A coffee grinder's box has a drawer for the grounds. This piece is the drawer's face and its inward stop.

Datum: the plane of the box's front, with heights from the drawer's underside.

- Box opening: 94 mm wide and 36 mm high, between walnut side walls 8 mm thick.
- Drawer sides: 6 mm thick, from 4 to 35.4 mm high, with their outer faces 92.8 mm apart. Their front ends lie in the datum plane.
- Drawer floor: 4 mm thick and 92.8 mm wide, ending in the same plane.
- A metal pull sits in the middle of the face. It has an M3 thread 6.5 mm deep in its back.
- The drawer stops when its face meets the side walls, and must slide freely under the wall above.
- Dry coffee inside; kitchen air outside.
- 400 a year.

To match the box, the front is walnut, sawn to size and rebated on the router.

It is 104 mm wide, so 5 mm laps each side wall and stops the drawer. Its height of 35.4 mm leaves 0.6 mm under the wall above.

The lip is 4 mm thick. Behind it stands a tongue 3 mm deep and 80.8 mm wide, which just fills the space between the two 6 mm sides. The tongue starts 4 mm up, so the floor passes beneath it. Sides and floor thus get a shoulder to locate them and a face for glue, and the rebates run right through, which suits a plain router pass.

The pull is held from inside by an M3 × 12 screw in a 3.4 mm hole. Through 7 mm of wood, 5 mm is left for the pull's thread. The outside is stained dark and varnished, and the glue faces are masked.

The part in CadQuery (millimetres):

```python
"""Drawer front. Its lips lie on y = 0, against the box."""

import cadquery as cq

BOX = 110
WALL = 8
INSIDE = BOX - 2 * WALL
OPENING_H = 36
DRAWER_PLAY = 0.6
DRAWER_W = INSIDE - 2 * DRAWER_PLAY
DRAWER_H = OPENING_H - DRAWER_PLAY
DRAWER_T, FLOOR_T = 6, 4
SIDE_H = DRAWER_H - FLOOR_T
FRONT_W, FRONT_LIP, FRONT_REBATE = 104, 4, 3
PULL_HOLE = 3.4

front = cq.Workplane("XY", origin=(0, -FRONT_LIP, 0)).box(
    FRONT_W, FRONT_LIP, DRAWER_H, centered=(True, False, False)
)
rebate = cq.Workplane("XY", origin=(0, 0, FLOOR_T)).box(
    DRAWER_W - 2 * DRAWER_T, FRONT_REBATE, SIDE_H, centered=(True, False, False)
)
pull_hole = (
    cq.Workplane("XZ", origin=(0, 0, DRAWER_H / 2))
    .circle(PULL_HOLE / 2)
    .extrude(FRONT_LIP + FRONT_REBATE, both=True)
)

result = front.union(rebate).cut(pull_hole)
```
